- Outer arm at one end of a tilting lamp wing. It links the wing to its pivot and to the plate that clamps its angle.
- Datum: the pivot axis, an M8 bolt, and the outer face of the wing's rail. y runs out from the pivot, across the wing, and z toward its back.
- The arm lies on that rail and is held by two M5 screws at y 158 and 208, z -3.
- The clamp plate, 4 mm thick, stands parallel to the rail with its near face 20 mm out. It reaches from y 80 to 142 and down to z -23.
- The clamp's M5 bolt has a 13 mm head. It must get in behind the plate from the rail's side, near y 105, z 0.
- A fixed stay passes 24 mm out from the rail.
- Load: a 100 N push at the wing's edge, y 303.
- Outdoors. 160 a year.

The clamp plate has to stand 20 mm out from the rail, and the arm has to be stiff against a push on the wing. An angle does both. Its 45 mm web lies on the rail, and its 20 mm flange carries the plate at its edge. It is laser cut from 4 mm 5052 and folded once, at a 5 mm inside radius.

The arm is 232 mm long, from 12 mm behind the pivot to 12 mm past the last screw. Between web and plate 16 mm stay free for the bolt's head. A 14 mm hole in the web at y 105 lets the 13 mm head in after the plate is welded on.

At that hole the push makes 100 × 198 = 20 N m. The web alone has about 1,300 mm³ there, so the stress is 15 MPa. The pivot hole is 8.3 mm, close to the bolt, so the wing doesn't rattle. The web's rear corner at the pivot is cut off at 45°.

CAD program (build123d, mm):

```python
"""Left arm."""

import math
from functools import cache
from build123d import *

HEAVY = 4
CLEAR = {3: 3.4, 4: 4.5, 5: 5.5, 6: 6.6, 8: 9, 10: 11}  # ISO 273 clearance holes
WING_X = 312
WING_MID = 183
ARM_L = 220
ARM_FRONT = -23
ARM_X = 336
RAIL_SCREW = (25, -3)
CLAMP_HATCH = ((105, 0), 14)
Z = Vector(0, 0, 1)


def sin(degrees):
    return math.sin(math.radians(degrees))


def tan(degrees):
    return math.tan(math.radians(degrees))


def filleted(corners, closed=True):
    """Lines and arcs through corners (point, radius)."""
    runs = []
    for k, (p, r) in enumerate(corners):
        if not r:
            runs.append([p])
            continue
        a, b = (corners[k - 1][0] - p).normalized(), (corners[(k + 1) % len(corners)][0] - p).normalized()
        half = a.get_angle(b) / 2
        runs.append([p + a * (r / tan(half)), p + (a + b).normalized() * (r / sin(half) - r), p + b * (r / tan(half))])
    edges = [Edge.make_three_point_arc(*run) for run in runs if len(run) == 3]
    pairs = zip(runs, runs[1:] + runs[:closed])
    return Wire(edges + [Edge.make_line(a[-1], b[0]) for a, b in pairs if (a[-1] - b[0]).length > 1e-6])


def outline(*corners):
    """A face through corners (x, y) or (x, y, radius)."""
    face = Face(filleted([(Vector(*c[:2]), c[2] if len(c) > 2 else 0) for c in corners]))
    return face if face.normal_at().Z > 0 else -face


def turn_at(points, k):
    a, b = points[k] - points[k - 1], points[(k + 1) % len(points)] - points[k]
    return math.degrees(math.atan2(a.cross(b).Z, a.dot(b)))


def beside(corners, by, closed=True):
    """The corners of a line that runs at a distance to the left of the given one."""
    p, out = [Vector(*c[:2]) for c in corners], []
    for k, here in enumerate(p):
        ways = [w.normalized() for w, there in ((here - p[k - 1], closed or k > 0), (p[(k + 1) % len(p)] - here, closed or k < len(p) - 1)) if there]
        a, b = (Z.cross(w) for w in (ways[0], ways[-1]))
        out.append(tuple(here + (a + b) * (by / (1 + a.dot(b))))[:2])
    return out


def folded(t, *corners, r=None):
    """The section of bent sheet: the corners run along one face, and the metal lies to their left."""
    p, r = [Vector(*c) for c in corners], r or t
    left = [None, *(turn_at(p, k) > 0 for k in range(1, len(p) - 1)), None]
    near = [(*c, 0 if s is None else r + t * s) for c, s in zip(corners, left)]
    far = [(*c, 0 if s is None else r + t * (not s)) for c, s in zip(beside(corners, t, False), left)]
    return outline(*near, *far[::-1])


def discs(spots, d):
    return [Face(Wire.make_circle(d / 2, Plane((*s, 0)))) for s in spots]


def prism(faces, start, end, plane=Plane.XY, mode=Mode.ADD):
    """Extrudes sketches between two levels of a plane."""
    faces = faces if isinstance(faces, list) else [faces]
    extrude([plane.offset(start) * f for f in faces], amount=end - start, dir=plane.z_dir, mode=mode)


def cut(faces, start, end, plane=Plane.XY):
    prism(faces, start, end, plane, Mode.SUBTRACT)


RAIL_HOLES = [(WING_MID + s * RAIL_SCREW[0], RAIL_SCREW[1]) for s in (-1, 1)]


@cache
def make_left_arm():
    """The outer angle; the clamp plate is welded to its flange. x counts from the wing's middle: the rail's outer face is at x 316."""
    x, back = WING_X + HEAVY, 22
    with BuildPart() as arm:
        prism(folded(HEAVY, (x, back), (x, ARM_FRONT), (ARM_X, ARM_FRONT), r=5), -ARM_L, 12, Plane.XZ)
        cut(outline((-12, 10), (0, back), (-12, back)), x, ARM_X, Plane.YZ)
        cut(discs([CLAMP_HATCH[0]], CLAMP_HATCH[1]) + discs([(0, 0)], 8.3) + discs(RAIL_HOLES, CLEAR[5]), x, x + HEAVY, Plane.YZ)
    return arm.part


result = make_left_arm()
```
